Turning this hollow adjuster with an 8 mm hexagon key moves a throttle spool 10 mm in a 315 bar valve. Depths run inward from the housing's end face, with the adjuster fully open. The housing has an M27 x 2 thread to 22 mm, a stop shoulder at 25 and a 16 H7 seal bore from there to 44, for a 13 x 1.8 O-ring and a 1.4 mm back-up ring. A plate 2.5 mm thick with a 19 mm hole lies on the end face as outer stop and ten-part dial.

The spool's 10.9 mm head ends at 19.5 and must be able to slide 10 mm outward to a stop. A 1 mm wire ring, 12.05 mm outside, holds it at 26.6 with up to 2.2 kN. Its spring is 7.4 mm across and 19 mm long as fitted. Oil pushes outward with 6.3 kN and the key applies up to 15 N·m; 10,000 are needed a year.

Thread, seal and spool must share one axis, so the spindle is turned from quenched and tempered 42CrMo4 bar, with thread, seal seat and bore cut in one chucking. It is blackened.

The 15.97 mm piston has a groove 13.2 mm across and 3.8 wide, which squeezes the O-ring by 22%. Only 1.1 mm of steel remains between this groove and the 11 mm head bore; at 315 bar it sees about 175 MPa, which the steel carries easily.

The head bore is 24 mm deep. Its step down to the 8 mm spring bore stops the spool after 10 mm. A round groove of 0.6 mm radius holds the wire ring without a sharp corner.

The collar is 9 mm long and stays fully in the housing's thread over the whole travel. The 18 mm stem has six grooves 2 mm apart, so that each turn shows or hides one, and a dot for the dial. The broached socket is 8 mm deep, with a drilled space below it for chips.

The model, in FreeCAD:

```python
"""Spindle. Heights z run outward from its inner end, which lies 33.5 mm inside the housing's end face when fully open."""

from math import cos, radians, sin, tan

import FreeCAD as App
import Part
from FreeCAD import Vector

THREAD_D = 27
PITCH = 2
SEAL_BORE = 16
LEAD, LEAD_ANGLE = 0.5, 30
LEAD_L = LEAD / tan(radians(LEAD_ANGLE))
SPINDLE_L, STEM_D, STEM_L, STEM_CHAMFER = 49, 18, 15.5, 0.5
MARKS, MARK_W, MARK_DEPTH = 6, 0.5, 0.4
SOCKET_AF, SOCKET_MOUTH = 8.05, 9.6  # takes an ISO 2936 key of 8
SOCKET_DEPTH, SOCKET_DRILL, SOCKET_DRILL_DEPTH = 8, 8.2, 10
DOT_D, DOT_DEPTH, DOT_R, DOT_ANGLE = 2, 1, 7, -108
PISTON_D, PISTON_L = SEAL_BORE - 0.03, 18.5
RELIEF_D, COLLAR_L = 24.4, 9
COLLAR_TOP = SPINDLE_L - STEM_L
COLLAR_CHAMFER = (THREAD_D - RELIEF_D) / 2
GLAND_D, GLAND_Z, GLAND_W = 13.2, 1.5, 3.8  # ISO 3601-2, for a cord of 1.8 and one back-up ring
HEAD_BORE, HEAD_BORE_DEPTH, MOUTH_D = 11, 24, 12.4
MOUTH_L = (MOUTH_D - HEAD_BORE) / 2 / tan(radians(LEAD_ANGLE))
SPRING_BORE, SPRING_BORE_DEPTH = 8, 33
SEAT_R = 0.6
RING_GROOVE_D, RING_GROOVE_Z = 12.1, 7  # H9, gauged over balls


def drill_point(d, angle=118):
    return d / 2 / tan(radians(angle / 2))


def drilled(d, depth):
    """Half section of a blind hole that ends in the drill's point."""
    return [(0, 0), (d / 2, 0), (d / 2, -depth), (0, -depth - drill_point(d))]


def turned(section):
    """A half section of (radius, z) revolved about z."""
    points = [Vector(r, 0, z) for r, z in section]
    face = Part.Face(Part.makePolygon(points + points[:1]))
    return face.revolve(Vector(0, 0, 0), Vector(0, 0, 1), 360)


def ring(r_inner, r_outer, z, width):
    """A ring of rectangular section that stands on z."""
    return turned([(r_inner, z), (r_outer, z), (r_outer, z + width), (r_inner, z + width)])


outside = turned([
    (0, 0), (PISTON_D / 2 - LEAD, 0), (PISTON_D / 2, LEAD_L), (PISTON_D / 2, PISTON_L),
    (RELIEF_D / 2, PISTON_L), (RELIEF_D / 2, COLLAR_TOP - COLLAR_L),
    (THREAD_D / 2, COLLAR_TOP - COLLAR_L + COLLAR_CHAMFER), (THREAD_D / 2, COLLAR_TOP - COLLAR_CHAMFER),
    (RELIEF_D / 2, COLLAR_TOP), (STEM_D / 2, COLLAR_TOP),
    (STEM_D / 2, SPINDLE_L - STEM_CHAMFER), (STEM_D / 2 - STEM_CHAMFER, SPINDLE_L), (0, SPINDLE_L)])
bore = turned([
    (0, 0), (MOUTH_D / 2, 0), (HEAD_BORE / 2, MOUTH_L), (HEAD_BORE / 2, HEAD_BORE_DEPTH),
    (SPRING_BORE / 2, HEAD_BORE_DEPTH), (SPRING_BORE / 2, SPRING_BORE_DEPTH), (0, SPRING_BORE_DEPTH)])
socket_drill = turned(drilled(SOCKET_DRILL, SOCKET_DRILL_DEPTH))
dot = turned(drilled(DOT_D, DOT_DEPTH))
spindle = outside.cut(bore)

# Grooves for the seal, for the wire ring, and one for each turn on the stem
grooves = [
    ring(GLAND_D / 2, GLAND_D / 2 + SEAL_BORE - GLAND_D, GLAND_Z, GLAND_W),
    Part.makeTorus(RING_GROOVE_D / 2 - SEAT_R, SEAT_R, Vector(0, 0, RING_GROOVE_Z))]
for n in range(1, MARKS + 1):
    grooves.append(ring(STEM_D / 2 - MARK_DEPTH, STEM_D / 2 + MARK_DEPTH,
                        SPINDLE_L - PITCH * n - MARK_W, MARK_W))
for groove in grooves:
    spindle = spindle.cut(groove)

# Countersunk key socket and index dot
top = Vector(0, 0, SPINDLE_L)
corner_r = SOCKET_AF / 2 / cos(radians(30))
corners = [Vector(corner_r * cos(radians(60 * i)), corner_r * sin(radians(60 * i)), SPINDLE_L)
           for i in range(6)]
socket = Part.Face(Part.makePolygon(corners + corners[:1])).extrude(Vector(0, 0, -SOCKET_DEPTH))
countersink = Part.makeCone(SOCKET_MOUTH / 2, 0, SOCKET_MOUTH / 2, top, Vector(0, 0, -1))  # 90 degrees
dot_offset = Vector(DOT_R * cos(radians(DOT_ANGLE)), DOT_R * sin(radians(DOT_ANGLE)), 0)
for tool in (socket, socket_drill.translated(top), countersink, dot.translated(top + dot_offset)):
    spindle = spindle.cut(tool)

result = spindle
Part.show(result)
```
